Top frame of a boat's electronics box; it carries the seal and the catches of a lift-off lid.

- Datum: centre of the hatch, y positive aft.
- Box walls below: 2 mm ASA sheet, outer faces at x = ±88 mm, y = -125 and +128 mm, corners R5.
- The lid's four corner guides span 155.4 x 217.4 mm over R6 corners, and need 0.3 mm of play a side in the hatch.
- Around the hatch edge lie a 3 mm wide upstand and, outside it, a 3 mm wide gasket.
- Lid magnets, Ø7 mm, at (±40, ±105) and (±74, 0). Each needs a partner magnet, Ø7 x 3 mm, below it. Pull is 12.5 N a pair. The partners should stay dry.
- A board tray of 154 x 80 mm must come out level, its long side across the boat.
- Outdoors, in rain and sun. Quantity: 2 a year.

The guides plus their play give a hatch of 156 x 218 mm with R6 corners. That leaves 10 mm of land at the sides, 16 mm in front and 19 mm aft, so upstand and gasket fit everywhere.

The magnets lie inside the gasket line, where they stay dry. That puts them beyond the hatch edge, so each sits in a round ear of 7 mm radius. An ear's 12.5 N at 4 mm gives about 3 MPa in a root 11.5 mm wide and 3 mm thick.

The ears must not trap the tray. Between the front pair and the side pair 91 mm stay clear, against the tray's 80 mm.

The sheet is 3 mm ASA. It matches the magnets' length, so they finish flush, and it cements to the ASA walls. All features go straight through, so one laser cut makes the piece.

CAD program (build123d, mm):

```python
"""Box rim. The hatch's centre, the brief's datum, lies at x = 0, y = 159 (LID_Y); z = 0 is the underside."""

import math
from build123d import *

SHEET = 3
BOND = 0.1  # glue line
BOX_X, BOX_Y0, BOX_Y1, BOX_R = 88, 34, 287, 5
LID_Y0 = 42
LID_Y1 = 276
LID_Y = (LID_Y0 + LID_Y1) / 2
HATCH_W, HATCH_L, HATCH_R = 156, 218, 6
MAGNET_D = 7  # six pairs pull about 75 N against 41 N of the gasket, which leaves 34 N, or 16 N where the lid is lifted at one side edge; their poles alternate, to spare the boat's compass
MAGNETS = [(s * x, LID_Y + y) for x, y in ((40, -105), (74, 0), (40, 105)) for s in (1, -1)]


def turn_at(a, b, c):
    """The angle by which the way a, b, c turns to the right."""
    before, after = math.atan2(b[1] - a[1], b[0] - a[0]), math.atan2(c[1] - b[1], c[0] - b[0])
    return (before - after + math.pi) % (2 * math.pi) - math.pi


def outline(corners):
    """The face inside the corners, each rounded to its radius."""
    ends, edges = [], []
    for k, (x, y, r) in enumerate(corners):
        a, b, c = Vector(corners[k - 1][:2]), Vector(x, y), Vector(corners[(k + 1) % len(corners)][:2])
        reach = r * math.tan(abs(turn_at(tuple(a), (x, y), tuple(c))) / 2)
        ends.append((b + (a - b).normalized() * reach, b + (c - b).normalized() * reach, b - a))
    for k, (start, end, way) in enumerate(ends):
        edges.append(Edge.make_line(ends[k - 1][1], start))
        if corners[k][2]:
            edges.append(Edge.make_tangent_arc(start, way, end))
    face = Face(Wire(edges))
    return face if face.normal_at().Z > 0 else -face


BOX = [(-BOX_X, BOX_Y0, BOX_R), (-BOX_X, BOX_Y1, BOX_R), (BOX_X, BOX_Y1, BOX_R), (BOX_X, BOX_Y0, BOX_R)]

with BuildPart() as rim:
    with BuildSketch():
        add(outline(BOX))
        with Locations((0, LID_Y)):
            RectangleRounded(HATCH_W, HATCH_L, HATCH_R, mode=Mode.SUBTRACT)
        with Locations(*MAGNETS):
            Circle(MAGNET_D / 2 + 3.5)
            Circle(MAGNET_D / 2 + BOND / 2, mode=Mode.SUBTRACT)
    extrude(amount=SHEET)

result = rim.part
```
